A pair of 6 × 15 × 5 mm angular-contact bearings sits in a 15 mm bore, and this part clamps their outer rings from above. Taking the upper bearing's top face as zero, the outer ring's flat face bears from 12.2 to 14.6 mm diameter, the housing has an M18 × 1 thread up to 6 mm, an 8 mm sleeve turns in the middle, and a turning lock nut begins at 6.2 mm. The lead screw can push up with 930 N; 60 are needed a year, for use in dry indoor air.

The ring must press on the outer race only and stay below the turning lock nut. I make it 6 mm high, which leaves 0.2 mm.

It is turned from stainless 303, which cuts freely and needs no plating in the thread. Nose, recess and thread are cut in one chucking, so that the nose bears squarely.

The nose is 14.8 mm outside and 12.5 mm inside, with a recess 1 mm deep inside it that clears the inner race. It touches the race from 12.5 to 14.6 mm, and at 930 N presses with 930 / 45 = 21 MPa. Above the recess the bore narrows to 9.5 mm, 0.75 mm clear of the sleeve all round.

The lower 2 mm are plain and reach down to the bearing; the upper 4 mm carry the thread. Two 1.6 mm holes in the top take a pin spanner, since no hexagon would fit in the height.

The model, in CadQuery:

```python
"""Bearing ring. M18 x 1; its nose clamps the outer rings."""

import cadquery as cq

BEARING_OD = 15
LIP_D = 12.5
RING_D = 18
RING_THREAD_L = 4
RING_H = 6
RING_BORE = 9.5
RING_PIN_R = 6.5
RING_PIN_D = 1.6


def turned(*profile):
    """A half section from corners (diameter, z), revolved about z."""
    return (
        cq.Workplane("XZ")
        .polyline([(d / 2, z) for d, z in profile])
        .close()
        .revolve(360, (0, 0, 0), (0, 1, 0))
    )


RING_NOSE_D, RING_RELIEF = BEARING_OD - 0.2, 1
RING_PROFILE = [
    (RING_NOSE_D, 0),
    (RING_NOSE_D, RING_H - RING_THREAD_L),
    (RING_D - 1.2, RING_H - RING_THREAD_L),
    (RING_D, RING_H - RING_THREAD_L + 0.6),
    (RING_D, RING_H - 0.6),
    (RING_D - 1.2, RING_H),
]

ring = turned((LIP_D, 0), *RING_PROFILE, (RING_BORE, RING_H), (RING_BORE, RING_RELIEF), (LIP_D, RING_RELIEF))

# spanner holes
ring = (
    ring.faces(">Z")
    .workplane(origin=(0, 0, RING_H))
    .pushPoints([(RING_PIN_R, 0), (-RING_PIN_R, 0)])
    .hole(RING_PIN_D, 2.5)
)

result = ring
```
